A surgical handpiece has a hinged aluminium door that snaps shut on its housing. Design the stud on the door that enters the catch.

Measured from the parting face:
- The door is 6 mm thick here and may be bored from this face.
- The housing has a 3 mm entry bore with a 0.3 mm chamfer at its mouth, clear to 3.9 mm deep and then ending in a 118° drill point.
- A ring-shaped canted-coil spring lies in a groove of that bore, 3.6 mm across and from 2.2 to 3.1 mm deep. The spring is centred 2.6 mm deep. Its free bore is 2 mm and its coil 0.8 mm thick.
- The door's hinge axis lies in the parting face, 46.1 mm from the stud.

The catch should let go at a pull of about 12 N. The door is opened at every wash and goes through steam at 134 °C. 400 a year.

The stud swings in on an arc. A tip 4.2 mm long on a 46.1 mm radius stands 0.19 mm off line as it enters, so the head is 2.5 mm across, which leaves 0.25 mm a side in the 3 mm bore. The last 0.8 mm tapers to 1.6 mm to find the spring.

The spring settles in a 2.1 mm neck, slightly larger than its free bore, so it stays lightly loaded and the door doesn't rattle. The flank toward the tip rises at about 30°, and the spring must climb it before the door opens.

The seat is 3.02 mm across for a 3 mm hole and 4 mm long, which leaves 2 mm of door behind it. It is knurled, because steam cycles loosen a plain steel pin in aluminium. The stud is all round, so it is turned from 303 bar and parted off in one chucking.

CAD program (build123d, mm):

```python
"""Catch stud. The seat is drawn plain: the knurl that keeps it in the aluminium under steam is left out."""

from build123d import *

PRESS = 0.02
LEAD_IN = 0.3
SOCKET_LENGTH = 2.2
STUD_D, STUD_SEAT, STUD_HEAD_D, STUD_NECK_D, STUD_REACH = 3, 4, 2.5, 2.1, 4.2
LATCH_COIL = 0.8
LATCH_Y = SOCKET_LENGTH + LATCH_COIL / 2
CATCH_STUD = [(0, -STUD_SEAT), (STUD_D + PRESS, -STUD_SEAT, LEAD_IN), (STUD_D + PRESS, 0), (STUD_HEAD_D, 0.2), (STUD_HEAD_D, LATCH_Y - 0.9),
              (STUD_NECK_D, LATCH_Y - 0.4), (STUD_NECK_D, LATCH_Y + 0.1), (STUD_HEAD_D, LATCH_Y + 0.45), (STUD_HEAD_D, STUD_REACH - 0.8),
              (STUD_HEAD_D - 0.9, STUD_REACH), (0, STUD_REACH)]


def chamfered(profile):
    """The profile as (radius, z) corners, with its chamfers drawn out."""
    corners = [Vector(d / 2, z) for d, z, *_ in profile]
    points = []
    for k, corner in enumerate(corners):
        neighbours = (corners[k - 1], corners[(k + 1) % len(corners)])
        points += [corner + (other - corner).normalized() * profile[k][2] for other in neighbours] if len(profile[k]) > 2 else [corner]
    return [(p.X, p.Y) for p in points]


def half_section(profile):
    with BuildSketch(Plane.XZ) as sketch:
        with BuildLine():
            Polyline(*chamfered(profile), close=True)
        make_face()
    return sketch.sketch


with BuildPart() as stud:
    revolve(half_section(CATCH_STUD))

result = stud.part
```
